- Function: leads flux from a ring magnet at the rear to the outer friction face of a holding brake, and houses the release coil.
- Datum: friction-face plane (z = 0), z running rearward on the shaft axis.
- Inside, from the front: a friction ring 1.5 mm thick, flush at z = 0, then a coil 20 mm long. Both are 20.3 to 37.5 mm in diameter. The coil wants about 0.3 mm of resin at each end.
- Behind: magnet 23.3 to 35 mm in diameter, front face at z = 24.65, on a 0.05 mm glue line.
- Centring: a brass bush, 22.98 mm outside when fitted, round a 20 mm steel inner pole whose face has 191 mm².
- Two coil leads leave rearward at 18.4 mm radius.
- A fixed collar of 42.6 mm bore surrounds the front 4.3 mm.
- Holding torque 1 Nm; flux 0.28 mWb; up to 130 °C.
- One per motor, 10,000 motors a year.

Magnet, coil and friction face together ask for a steel cup, open at the front. S235 carries the flux well and turns easily from tube.

The bore is 37.8 mm, which leaves 0.15 mm of resin round the coil. With a 41 mm outside the wall is 1.6 mm and its end face π/4 × (41² − 37.8²) = 198 mm². That nearly equals the inner pole's 191 mm², so both faces work at 1.4 to 1.5 T. The outside clears the collar by 0.8 mm.

The cup is 24.6 mm long with a 2.5 mm floor. The floor's 23 mm bore fits the bush with a thin glue line and stays 1.5 mm from the inner pole. That gap gives the magnet's flux another way round while the coil is on.

A 4 mm notch through the floor, open at the rim, lets the leads out straight. Both end faces are ground: the front one meets the moving disc, the rear one the magnet.

The model, in FreeCAD:

```python
"""Outer pole. A cup; the gap between its floor and the inner pole takes the magnet's flux while the coil is on."""

import FreeCAD as App
import Part
from FreeCAD import Vector

BRAKE_D = 41
OUTER_POLE_BORE = 37.8
INNER_POLE_D = 20
BYPASS = 1.5
LINING_T = 1.5
BRAKE_COIL_L = 20
POLE_FLOOR = 2.5
NOTCH_R = 19.3
NOTCH_D = 4
BRAKE_PLAY = 0.3
FLOOR_BORE = INNER_POLE_D + 2 * BYPASS
COIL_ROOM = LINING_T + BRAKE_COIL_L + 2 * BRAKE_PLAY
CUP_L = COIL_ROOM + POLE_FLOOR


part = Part.makeCylinder(BRAKE_D / 2, CUP_L)
part = part.cut(Part.makeCylinder(FLOOR_BORE / 2, CUP_L))
part = part.cut(Part.makeCylinder(OUTER_POLE_BORE / 2, COIL_ROOM))

notch_z = COIL_ROOM - BRAKE_PLAY
notch = Part.makeCylinder(NOTCH_D / 2, CUP_L - notch_z, Vector(NOTCH_R, 0, notch_z))
part = part.cut(notch)  # the coil's leads go out straight through the floor

result = part
Part.show(result)
```
